Below the aft battery of a 4,500 m survey vehicle, the hull's belly must be closed from 1,930 to 2,360 mm aft of the nose, where the keel line rises from about 15 to 70 mm above the datum. The piece hangs from a titanium floor 440 mm wide, with its underside at 260 mm and M10 threads at 1,990 and 2,300 mm, 170 mm each side of centre, and must clear two lead stacks under that floor, each from 2,025 to 2,265 mm, 115 to 215 mm off centre and down to 218 mm with its bolts. It bears 46 MPa of sea pressure, should add as little lift as it can so far below the centre of mass, must not trap water on deck, and rests on the ship's cradle at its ends; the builder needs two a year.

Lift this low would help to roll the vehicle over, so the block is a shell rather than a solid. It is syntactic foam, which crushes at 63 MPa against the sea's 46, milled from a bonded block and painted.

The inside steps down with the rising hull: floors at 155, 100 and 70 mm leave a skin of 22 mm or more. The deepest step stops at 2,170 mm, because the keel line climbs behind it. The top step is wide enough to clear both lead stacks.

Four 30 mm holes, 70 mm off centre in the deepest part, let the sea in and drain it on deck. End walls of 22 mm, thicker lower down, carry the cradle's load up to the floor. Round each bolt a boss of 32 mm radius stands up to the floor, with 48 mm of foam to clamp.

The model, in CadQuery:

```python
"""Belly block."""

import math
import cadquery as cq

HULL = [
    (0, 10, 530, 590, 560, 2.0, 2.0),
    (8, 42, 440, 662, 555, 2.0, 2.2),
    (32, 80, 356, 740, 550, 2.05, 2.5),
    (85, 132, 270, 846, 550, 2.1, 2.9),
    (185, 198, 188, 978, 550, 2.2, 3.4),
    (340, 256, 116, 1112, 550, 2.25, 3.8),
    (560, 302, 46, 1226, 550, 2.25, 4.0),
    (850, 333, 8, 1292, 550, 2.2, 4.2),
    (1200, 348, 2, 1317, 550, 2.2, 4.2),
    (1550, 350, 2, 1322, 550, 2.2, 4.2),
    (1900, 338, 14, 1297, 550, 2.2, 4.2),
    (2250, 309, 52, 1231, 552, 2.2, 4.2),
    (2600, 255, 124, 1133, 558, 2.2, 3.8),
    (2930, 184, 226, 1016, 570, 2.25, 3.45),
    (3230, 109, 340, 896, 588, 2.4, 3.35),
    (3500, 38, 459, 780, 610, 2.7, 3.3),
]
LENGTH, FAR = HULL[-1][0], 1500
GAP = 1  # each block stands this far back from a seam
BOW_JOINT = 735
AFT_JOINT = 2360
TAIL_JOINT = 2835
BELLY_JOINTS = (0, 300, BOW_JOINT, 1300, 1930, AFT_JOINT, TAIL_JOINT)
BILGE = 270
CORNER = 12  # inside corners of milled pockets
TUBS = {4: [(155, (1953, 285), (2337, 230)), (100, (1971, 250), (2319, 170)), (70, (1971, 220), (2170, 160))]}
BOSS_R, TIER_Z, TIER_STEP = 32, 155, 18  # bosses round the bolts; below this floor the walls stand in by a step
TUB_DRAINS, TUB_DRAIN_D = [(1080, 70), (1200, 70), (2030, 70), (2120, 70)], 30  # the other tubs drain through their wells
PLATE = 10
FRAME_Y = 220  # outer face of the side plates
FLOOR_Z = BILGE - PLATE
BOLT_HOLE = 13
BOLT_RECESS = 28
WASHER_T = 2
SHORT = 60
LONG = 160
BELLY_BOLTS = [(260, 85), (340, 85), (690, 85), *[(x, 170) for x in (790, 1240, 1340, 1890, 1990, 2300)], (2410, 85), (2770, 85)]
SIDES, ALL = (-1, 1), (-FAR, FAR)


def slab(x, y, z):
    """A box between the limits given on each axis."""
    return (
        cq.Workplane("XY", origin=(x[0], y[0], z[0]))
        .box(x[1] - x[0], y[1] - y[0], z[1] - z[0], centered=False)
    )


def pegs(points, z, d, length):
    """Upright cylinders that start at the points; a negative length goes down."""
    return cq.Workplane("XY", origin=(0, 0, z)).pushPoints(points).circle(d / 2).extrude(length)


def station(x, half, keel, back, mid, above, below):
    """The hull's outline at one station."""
    points = []
    for k in range(33):
        across, up = -math.sin(math.pi * k / 16), -math.cos(math.pi * k / 16)
        high, full = (back - mid, above) if up > 0 else (mid - keel, below)
        reach = (abs(across) ** full + abs(up) ** full) ** (-1 / full)
        points.append(cq.Vector(x, half * reach * across, mid + high * reach * up))
    tangent = cq.Vector(0, -half * math.pi / 16, 0)
    edge = cq.Edge.makeSpline(
        points, tangents=[tangent, tangent], parameters=[float(k) for k in range(33)], scale=False
    )
    return cq.Wire.assembleEdges([edge])


def hull():
    return cq.Workplane(obj=cq.Solid.makeLoft([station(*row) for row in HULL]))


def between(joints, k):
    return joints[k] + GAP, joints[k + 1] - GAP


def grip(length):
    """Foam between a bolt's washer and the plate that it screws into."""
    return length - WASHER_T - PLATE


def hollow(body, k):
    """Mills a belly block out to a tub that floods. Its bosses and end walls bear on the floor, and the cradle's chocks stand under these walls."""
    ends = between(BELLY_JOINTS, k)
    bolts = pairs(BELLY_BOLTS, ends)
    for floor, fore, aft in TUBS[k]:
        boss_r = BOSS_R + TIER_STEP * (floor < TIER_Z)
        tier = (
            cq.Workplane("XY", origin=(0, 0, floor))
            .polyline(both_sides([fore, aft])[::-1])
            .close()
            .offset2D(-CORNER)
            .extrude(BILGE)
            .cut(pegs(bolts, floor - 1, 2 * (boss_r + CORNER), BILGE + 2))
        )
        # the bosses can part a tier into several areas
        for area in tier.faces(">Z").vals():
            for outline in area.outerWire().offset2D(CORNER, "arc"):
                body = body.cut(
                    cq.Workplane(obj=cq.Solid.extrudeLinear(outline, [], cq.Vector(0, 0, -BILGE)))
                )
    return body.cut(pegs(pairs(TUB_DRAINS, ends), 0, TUB_DRAIN_D, FAR))


def belly_block(k, floor_y):
    """A slice of the belly, let in under the floor and bolted up from below."""
    ends = between(BELLY_JOINTS, k)
    body = hull().intersect(slab(ends, ALL, (-10, BILGE - GAP)))
    body = body.cut(slab((0, LENGTH), (-floor_y - 2, floor_y + 2), (FLOOR_Z, FAR)))
    body = hollow(body, k)

    # Recess and clearance hole for bolts whose washers bear at the seats
    bolts = pairs(BELLY_BOLTS, ends)
    seat_z = FLOOR_Z - grip(SHORT)
    return body.cut(pegs(bolts, seat_z, BOLT_RECESS, -500)).cut(pegs(bolts, seat_z, BOLT_HOLE, LONG))


def pairs(points, x=(0, LENGTH)):
    """Those of the points that lie between two stations, to port and starboard."""
    return [(p[0], side * p[1]) for p in points if x[0] < p[0] < x[1] for side in SIDES]


def both_sides(half):
    return half + [(x, -y) for x, y in half[::-1]]


result = belly_block(4, FRAME_Y)
```
